Design the loose shelf for a -80 °C sample freezer; three per cabinet, so 4,500 a year. It carries 50 kg: four racks abreast, each 140 mm wide and 560 mm deep, slid in from the front.

Datum: the chamber's centreline and front plane. The shelf rests on four ledges, each 22 mm wide. Two are on the side walls, centred 125 mm back, and reach from 273.8 to 291.8 mm off the centreline. Two are at the rear, centred 247 mm either side, and reach from 630.8 to 648.8 mm back. Rails stand behind the ledges, so the shelf must stay inside 291.8 and 648.8 mm.

The clear way out at the front is 581 mm wide. Inner doors and catches need the first 45 mm of depth. The shelf must not follow a rack that is pulled out, yet must lift out without tools. It is washed and wiped with 70% ethanol.

Four racks need 560 mm and the way out allows 581. I make the shelf 580 mm wide and 597 mm deep, from 50 to 647 mm back. It is 304 sheet, 1.5 mm thick, laser-cut and bent, which stands cold, water and ethanol.

Rims 26 mm high at the sides and back stiffen it and keep the racks on; 577 mm remains between them. The front must let racks slide in, so its 15 mm lip turns down. That lip is the weakest section. With the racks flush at the front it takes 53% of their weight and half the shelf's, 283 N, over about 560 mm: 19,800 N mm. With a 45 mm strip of the plate it has about 95 mm³, so 208 MPa, only 1% under the 210 MPa proof stress. Sag is about 2.7 mm. That leaves nothing for a rack on its way out: an inner one, half out, can rest wholly on the lip, with 123 N in place of 65 N. The moment is then about 26,000 N mm and the stress 274 MPa, so the lip as drawn would bend for good. It must be 20 mm deep: that gives about 170 mm³ and 153 MPa, and costs 5 mm of headroom below.

Two 4 mm holes, 139 mm back and 280 mm off centre, take pressed studs. These hang just behind the front ledges and hold the shelf until it is lifted. It weighs 4.7 kg.

The part in CadQuery (millimetres):

```python
"""Shelf."""

import cadquery as cq

BOTH = (-1, 1)
SHELF_T = 1.5
SHELF_W = 580
SHELF_Y = (50, 647)
SHELF_RIM = 26
SHELF_LIP = 15
RAIL_Y = 125
CLIP_W = 22
SHELF_STOPS = [(s * 280, RAIL_Y + CLIP_W / 2 + 3) for s in BOTH]  # studs behind the front ledges

x, (y0, y1), z = SHELF_W / 2, SHELF_Y, -SHELF_T
bend = 2 * SHELF_T  # outer radius, the inner one is one thickness

# Floor with the left and right rims
sides = (
    cq.Workplane("XZ", origin=(0, y0 + bend, 0))
    .moveTo(-x, SHELF_RIM)
    .lineTo(-x, z + bend)
    .tangentArcPoint((-x + bend, z), relative=False)
    .lineTo(x - bend, z)
    .tangentArcPoint((x, z + bend), relative=False)
    .lineTo(x, SHELF_RIM)
    .lineTo(x - SHELF_T, SHELF_RIM)
    .lineTo(x - SHELF_T, z + bend)
    .tangentArcPoint((x - bend, 0), relative=False)
    .lineTo(-x + bend, 0)
    .tangentArcPoint((-x + SHELF_T, z + bend), relative=False)
    .lineTo(-x + SHELF_T, SHELF_RIM)
    .close()
    .extrude(-(y1 - y0 - 2 * bend))
)

# Floor with the front lip and the back rim
front_back = (
    cq.Workplane("YZ")
    .moveTo(y0 + SHELF_T, -SHELF_LIP)
    .lineTo(y0 + SHELF_T, -bend)
    .tangentArcPoint((y0 + bend, z), relative=False)
    .lineTo(y1 - bend, z)
    .tangentArcPoint((y1, z + bend), relative=False)
    .lineTo(y1, SHELF_RIM)
    .lineTo(y1 - SHELF_T, SHELF_RIM)
    .lineTo(y1 - SHELF_T, z + bend)
    .tangentArcPoint((y1 - bend, 0), relative=False)
    .lineTo(y0 + bend, 0)
    .tangentArcPoint((y0, -bend), relative=False)
    .lineTo(y0, -SHELF_LIP)
    .close()
    .extrude(x - bend, both=True)
)

stops = cq.Workplane("XY").pushPoints(SHELF_STOPS).circle(4 / 2).extrude(-6)

result = sides.union(front_back).cut(stops)
```
